- An M5 bolt passes sideways through a thin square tube in an aircraft frame. This part keeps the tube from being squeezed flat.
- Tube: 30 mm outside, 2 mm wall. Datum: the outer face of the entry wall.
- The entry wall has an 8.2 mm hole, the far wall a 5.5 mm hole on the same line.
- A sleeve slides along the tube over the joint before the bolt goes in, 0.5 mm off the tube's face. Nothing may stand out into its way or drop out meanwhile.
- Load: the bolt's clamping force, taken as 4 kN, with vibration at 40 to 52 Hz.
- Needed: 240 a year, 12 per aircraft.

The bolt's force has to pass from wall to wall without bending either. A short tube does this: it goes in through the larger hole and stands on the inside of the far wall. Its length is therefore 30 - 2 = 28 mm, which brings its outer end flush with the tube's face and lets the sleeve pass.

The outside diameter is 8 mm, 0.2 mm under the entry hole. A 1.2 mm wall leaves a 5.6 mm bore for the M5 bolt. The ring's section is 25.6 mm², so 4 kN presses it with 156 MPa, against a yield of 240 MPa for 6061-T6.

It is sawn from drawn tube and tumbled to take off the burrs. Only the length needs care. A drop of adhesive holds it until the bolt is in.

CAD program (CadQuery, mm):

```python
"""Tie pillar."""

import cadquery as cq

TIE = 30
TIE_TUBE = (TIE, TIE, 2, 2.5)
PILLAR_D = 8
PILLAR_WALL = 1.2
LENGTH = TIE - TIE_TUBE[2]

result = (
    cq.Workplane("XY")
    .circle(PILLAR_D / 2)
    .circle(PILLAR_D / 2 - PILLAR_WALL)
    .extrude(-LENGTH)
)
```
